A cap closes the outer end of each arm joint on a tracked robot and holds the arm on its shaft. The arm is a 12 mm plate, solid to 42 mm radius round the shaft's axis. Behind it is a hub with six M6 threads on a 64 mm circle, which can be reached through holes in the plate.

The shaft ends level with the plate's outer face. It has an M22 × 1.5 thread in its end for a plug with a head 27 mm across and 4 mm high, which must draw the cap against the shaft. These caps are the widest point of the machine. It measures 712 mm over the arm plates and drives through 800 mm doorways, scraping frames and rubble, so nothing may stick out to catch. Four go on each robot, 80 in a year.

Scraping along door frames decides the shape: a bevelled disc with every head sunk. I turn it from 6061-T6, 92 mm across, which covers the solid part of the arm and spreads the screws' grip over it.

A square rim would stand 8 mm off the arm and catch on a frame that slides along it. So the outer edge has a bevel of 7 mm at 45°, which leaves only 1 mm upright at the arm. A disc of 84 mm would cover the solid part, but its bevel would cut 3 mm into the screws' sinks. At 92 mm there is 1 mm of metal outside them, and the arm's outer face is flat that far out.

It is 8 mm thick, half for strength and half for hiding heads. The six 6.6 mm holes are sunk to 12 mm diameter and 4 mm depth, where the button heads are 3.3 mm high. The middle is bored 22.5 mm for the plug's thread and opened to 28 mm for the outer 4 mm, so the plug's 4 mm head ends flush.

The 4 mm left under that head is what pulls the arm against the shaft's end. Two caps make the robot 712 + 16 = 728 mm wide, which leaves 36 mm a side in the doorway.

CAD program (build123d, mm):

```python
"""Hub cap."""

from collections import namedtuple
from math import cos, radians, sin
from build123d import *

Turned = namedtuple("Turned", "outside inside")
EDGE = 0.5  # lead-in chamfer
CLEAR = {3: 3.4, 4: 4.5, 5: 5.5, 6: 6.6, 8: 9}  # ISO 273 clearance holes
ARM_PCD = 64
HUB_CAP, CAP_SINK_D = Turned([(92, 8)], [(22.5, 4), (28, 8)]), 12
CAP_BEVEL = 7  # at 45 degrees, so that door frames slide over the rim; it stays 1 clear of the sinks


def polar(radius, angle):
    return radius * cos(radians(angle)), radius * sin(radians(angle))


def bolt_circle(diameter, count, first=0):
    return [polar(diameter / 2, first + 360 * k / count) for k in range(count)]


def contour(steps, out):
    """(r, z) along the steps of a shaft (out = 1) or a bore (out = -1), with lead-in chamfers."""
    points, start = [], 0
    for k, (d, end) in enumerate(steps):
        r = d / 2
        free = [d > 0 and end - start > 3 * EDGE and (n not in range(len(steps)) or out * (d - steps[n][0]) >= 4) for n in (k - 1, k + 1)]
        points += [(r - out * EDGE, start), (r, start + EDGE)] if free[0] else [(r, start)]
        points += [(r, end - EDGE), (r - out * EDGE, end)] if free[1] else [(r, end)]
        start = end
    return points


def half_section(points):
    with BuildSketch(Plane.XZ) as section:
        Polygon(*points, align=None)
    return section.sketch


def turned(shape):
    return half_section(contour(shape.outside, 1) + contour(shape.inside, -1)[::-1])


def holes(diameter, points, start, end, plane=Plane.XY):
    """Drills the piece in hand at these points of a plane, from start to end along its normal."""
    with Locations(*[plane.location * Pos(*p, (start + end) / 2) for p in points]):
        Cylinder(diameter / 2, abs(end - start), mode=Mode.SUBTRACT)


diameter, thickness = HUB_CAP.outside[0]
top_r = diameter / 2 - CAP_BEVEL
with BuildPart() as cap:
    revolve(turned(HUB_CAP), Axis.Z)
    Cone(top_r + thickness, top_r, thickness, align=(Align.CENTER, Align.CENTER, Align.MIN), mode=Mode.INTERSECT)
    holes(CLEAR[6], bolt_circle(ARM_PCD, 6, 30), 0, thickness)
    holes(CAP_SINK_D, bolt_circle(ARM_PCD, 6, 30), thickness / 2, thickness)

result = cap.part
```
